Background: soldiers clip lamps and sensors to the wrist of a robot arm, using mounts they already own.

Requirements:
- Accept MIL-STD-1913 accessories: 21.2 mm across the rail, cross slots at 10 mm pitch.
- Fit on a flat aluminium face 103 mm long, whose ends are rounded by 3 mm. Offer as many slots as that allows.
- The face has two M4 threads, 8.5 mm deep, at 29 and 77 mm from one end.
- Nothing may stand above the rail's top, so that a mount can slide along all of it.
- Load: an accessory of 1 kg with jolts of 10 g, so 100 N acting 40 mm above the face, in any direction.
- Outdoors, with frequent changing of mounts.
- 100 pieces a year.

The standard fixes the section, and rail extrusion is sold in it, so I saw 96 mm lengths instead of milling the dovetail. Centred on the two threads, the rail stops 5 mm short of one end of the face and 2 mm short of the other. Nine cross slots, 5.3 mm wide and 3 mm deep, are milled at 10 mm pitch. A lengthwise recess 26.5 mm long is milled in the middle of the top.

Two M4 x 10 button screws hold it. Their 8.4 mm counterbores leave 4 mm of metal under the heads, so 6 mm of thread enters the face, and the heads lie well below the 9 mm top.

The worst pull is crosswise, because the base is only 15.6 mm wide. 100 N x 40 mm about its edge, 7.8 mm from the screws, gives 513 N, or about 260 N on each. An M4 takes that with ease, so two screws are enough.

CAD program (OpenSCAD, mm):

```openscad
// Wrist rail. MIL-STD-1913, along x.

$fn = 96;
eps = 0.01;

CLEAR_4 = 4.5;  // ISO 273
RAIL_HOLES = [-24, 24];

length = 96;
height = 9;
groove_floor = 6;
groove_width = 5.3;
seat = 4;  // underside of the screw heads
half = [[7.8, 0], [7.8, 2.6], [10.6, 5.4], [10.6, 6.2], [7.8, height]];

module slot(start, end, width) {
    hull()
        for (p = [start, end])
            translate(p) circle(d = width);
}

module holes(diameter, start, end) {
    for (x = RAIL_HOLES)
        translate([x, 0, start]) cylinder(d = diameter, h = end - start);
}

difference() {
    rotate([90, 0, 90])
        linear_extrude(length, center = true)
            polygon(concat(half, [for (i = [len(half) - 1 : -1 : 0]) [-half[i][0], half[i][1]]]));

    for (x = [-40 : 10 : 40])
        translate([x - groove_width / 2, -12, groove_floor])
            cube([groove_width, 24, height - groove_floor + eps]);

    translate([0, 0, groove_floor])
        linear_extrude(height - groove_floor + eps)
            slot([-10, 0], [10, 0], 6.5);

    holes(8.4, seat, height + eps);
    holes(CLEAR_4, -eps, seat + eps);
}
```
